- Sealed housing for a thermal camera, on the right side of a panning head. 25 a year.
- Datum: the pan axis at the head's foot; x to the left, y aft, z up.
- Front cover, 41 × 44 with 9 mm corners, centred on x -47.7, z 56, brings window and camera. Its gasket's rear face is at y -34.2; 2.2 tapping screws sit 5.5 in from its edges.
- Camera: 21 × 21, reaching back to y -9.5, with ears 35 high.
- Behind the camera, cables need about 55 mm to turn.
- Head frame: side at x -27, rear face at y 28, with holes for 2.9 tapping screws at x -20.5, z 45 and 67.
- Head cable: an 8 mm gland from below at x -40, y 9, seated level at z 34. A 3 mm lead passes to the other pod at y 24, z 56.
- 5 m of water (0.049 N/mm²); a hand's 60 N pushing aft.

The pod is a deep box with openings on three sides and an ear that hooks behind the frame. Printed in PA12 it is one piece, so only the front joint and two cable entries need sealing.

The walls are 2.5 mm, less 0.6 in a shallow panel on the outer side, and 4 mm at the rear and toward the frame. The widest flat is 39 mm, and 0.049 × 39² / (2 × 2.5²) gives 6 MPa at 5 m. The rear edge is rounded outside but sharp inside, which leaves 1.6 mm there; with the rear wall's 34.5 mm the same sum gives 11 MPa, which PA12 bears. Whether the printed wall itself is tight has to be shown by a vacuum test.

The body is 86 mm long, to y 52, for camera and cable bend. Its underside rises 6 mm toward the back, so a 12 mm boss levels the gland's seat. Four corner posts take the cover's screws 10 mm deep.

The ear is 6 mm thick and 30 mm high. A hand's 60 N on the pod's middle acts 27 mm outside its screws and bends it to about 12 MPa; on the outer edge it is 21. It is the pod's most stressed place: an ear of 4 mm would reach 46 MPa there, about all that PA12 bears. The wall that it stands on is 4 mm, thickened inward: 60 N × 40 mm, half to each side of the ear, bends it to 15 MPa, where 2.5 mm would come to 38. The ear's screws are 13 mm long and enter the frame's 8 mm deep holes by 7. The lead to the other pod passes a 4.5 mm hole with a rubber seal.

The part in CadQuery (millimetres):

```python
"""Thermal pod."""

import cadquery as cq

SIDES = (-1, 1)
CLEAR = {2: 2.4, 2.2: 2.6, 2.5: 2.9, 2.9: 3.4, 3: 3.4, 3.5: 4, 4: 4.5, 5: 5.5, 6: 6.6, 10: 10.2}
PILOT = {2.2: 1.7, 2.9: 2.3, 3.5: 2.8}  # for tapping screws
CORE_SIZE = (54, 56)
RIGHT_POD = (41, 44), (-47.7, 56), 52  # width and height, middle, rear end
POD_GAP = 0.2
POD_FACE = -40
POD_R = 9
POD_LID_T = 5
RIGHT_JOINT = POD_FACE + POD_LID_T
GASKET_FITTED = 0.8
POD_PILOT = 10
POD_LUG_X, POD_LUG_ZS, POD_LUG_T = 20.5, (45, 67), 6
POD_SIDE_T = 4  # the wall toward the core, which the ear stands on
POD_WAY = (24, 56)
POD_WAY_D = 4.5
PLUG_AT = -40, 9


def pod_outline(pod, inset, y):
    (w, h), (x, z), _ = pod
    return (
        cq.Sketch()
        .rect(w - 2 * inset, h - 2 * inset)
        .vertices()
        .fillet(POD_R - inset)
        .reset()
        .moved(cq.Location(cq.Vector(x, z, -y)))
    )


def pod_corners(pod, inset=5.5):
    (w, h), (x, z), _ = pod
    return [(x + s * (w / 2 - inset), z + k * (h / 2 - inset)) for s in SIDES for k in SIDES]


def pod_lug(pod, side):
    """The ear behind the core that a pod is screwed on by, and the way for its lead."""
    x, y = CORE_SIZE[0] / 2, CORE_SIZE[1] / 2
    inner, outer = POD_LUG_X - 4.5, x + POD_GAP + 1.5
    ear = (
        cq.Workplane("XZ", origin=(0, y, 0))
        .center(side * (inner + outer) / 2, sum(POD_LUG_ZS) / 2)
        .rect(outer - inner, POD_LUG_ZS[1] - POD_LUG_ZS[0] + 8)
        .extrude(-POD_LUG_T)
    )
    screws = (
        cq.Workplane("XZ", origin=(0, y, 0))
        .pushPoints([(side * POD_LUG_X, z) for z in POD_LUG_ZS])
        .circle(CLEAR[2.9] / 2)
        .extrude(-POD_LUG_T)
    )
    way = cq.Workplane("YZ", origin=(side * x, 0, 0)).center(*POD_WAY).circle(POD_WAY_D / 2).extrude(side * 5)
    return pod.union(ear).cut(screws).cut(way)


(w, h), (x, z), rear = RIGHT_POD
front, tail = RIGHT_JOINT + GASKET_FITTED, ((w, h - 6), (x, z + 3), rear)
extra = POD_SIDE_T - 2.5  # the room inside is narrower by this, on the core's side
room = [((w - extra, high), (x - extra / 2, middle), rear) for (_, high), (_, middle), _ in (RIGHT_POD, tail)]

pod = (
    cq.Workplane("XZ")
    .placeSketch(pod_outline(RIGHT_POD, 0, front), pod_outline(tail, 0, rear))
    .loft()
    .faces(">Y")
    .edges()
    .fillet(7)
)
pod = pod.cut(
    cq.Workplane("XZ")
    .placeSketch(pod_outline(room[0], 2.5, front), pod_outline(room[1], 2.5, rear - 4))
    .loft()
)

corners = cq.Workplane("XZ", origin=(0, front, 0)).pushPoints(pod_corners(RIGHT_POD))
pod = pod.union(corners.circle(6.5 / 2).extrude(-POD_PILOT - 2))
corners = cq.Workplane("XZ", origin=(0, front, 0)).pushPoints(pod_corners(RIGHT_POD))
pod = pod.cut(corners.circle(PILOT[2.2] / 2).extrude(-POD_PILOT))

# side panel
panel = (
    cq.Workplane("YZ", origin=(x - w / 2, 0, 0))
    .polyline([(-22, z - 11), (rear - 9, z - 7), (rear - 9, z + 5), (-6, z + 7)])
    .close()
    .extrude(0.6)
    .edges("|X")
    .edges("not >Z")
    .fillet(2)
    .edges("|X")
    .edges(">Z")
    .fillet(6)
)
pod = pod.cut(panel)

plug = cq.Workplane("XY", origin=(*PLUG_AT, z - h / 2))
pod = pod.union(plug.circle(12 / 2).extrude(7))
plug = cq.Workplane("XY", origin=(*PLUG_AT, z - h / 2))
pod = pod.cut(plug.circle(8.2 / 2).extrude(9))

result = pod_lug(pod, -1)
```
